Workers' fingers must not get under the corners of a parcel robot's conveyor, where no gap may exceed 8 mm; each robot has four such corners, two of each hand, which makes 3,600 guards a year. With the datum at the robot's centre on the top plate's upper face (x along the robot, y across), the belt's flat underside runs 13.3 mm above the plate out to y = 166 and then rises round a roller, its outside at R22. The plate's bent-up lip ends at x = 125, a deck plate begins at x = 193, the plate's own edge is at y = 174 and rounds off at R83 about (132, 91), and a screw head, 7.6 wide and 2.2 high, sits at (168.3, 154.2).

A bent lip can't follow the plate's round corner, so a block has to fill the space there. I cut it from 9 mm EPDM strip on a steel-rule die and glue it down. It leaves 13.3 - 9 = 4.3 mm under the flat belt. At the guard's outer edge, y = 174, the belt has risen 22 - sqrt(22² - 8²) = 1.5 mm, so the gap there is 5.8 mm, the widest over the guard and still within 8. The guard is soft, so it does no harm if the belt sags onto it.

The outline starts 1 mm from the lip's end and stops 1 mm short of the deck plate. Its outer corner is rounded at R76 to stay close to the plate's edge. A 9 mm hole clears the screw head, so the guard lies flat and the screw can still be reached.

The piece is flat and the same on both faces. Turned over, it fits the corners of the other hand, so one die makes all four.

CAD program (CadQuery, mm):

```python
"""Nip guard. Beyond the top plate's lips it narrows the gap under the belt to less than a finger; its hole clears a shell screw."""

import cadquery as cq
from math import cos, radians, sin, sqrt, tan

SHEET = 3.04
HALF_LENGTH, HALF_WIDTH, CORNER_R, BOW_R = 232, 186, 95, 900
SHELL_Z = 25
LEAN = 3
RIM_SCREW_INSET = 16
RIM_SCREW_ANGLE = 60
TRAY_Z = 20
POST_L = 117
FLOOR_Z = TRAY_Z + SHEET
TOP_Z = FLOOR_Z + POST_L
GUARD_T, GUARD_HOLE, GUARD_CORNERS = 9, 9, [(126, 136, 2), (192, 136, 2), (192, 147, 2), (168, 174, 76), (126, 174, 2)]  # x, y, radius
CORNER_Y = HALF_WIDTH - CORNER_R
CORNER_X = HALF_LENGTH - BOW_R + sqrt((BOW_R - CORNER_R) ** 2 - CORNER_Y ** 2)


def inset_at(z):
    """How far the robot's side wall, which leans inward, has come in at this height above the floor; the screw's place follows from it."""
    return (z - SHELL_Z) * tan(radians(LEAN))


def on_corner(radius, angle):
    return CORNER_X + radius * cos(radians(angle)), CORNER_Y + radius * sin(radians(angle))


RIM_SCREW = on_corner(CORNER_R - inset_at(TOP_Z) - RIM_SCREW_INSET, RIM_SCREW_ANGLE)

guard = cq.Workplane("XY").polyline([(x, y) for x, y, _ in GUARD_CORNERS]).close().extrude(GUARD_T)
for x, y, r in GUARD_CORNERS:
    guard = guard.edges("|Z").edges(cq.selectors.NearestToPointSelector((x, y, GUARD_T / 2))).fillet(r)

guard = guard.faces(">Z").workplane(origin=(0, 0, 0)).pushPoints([RIM_SCREW]).hole(GUARD_HOLE)

result = guard
```
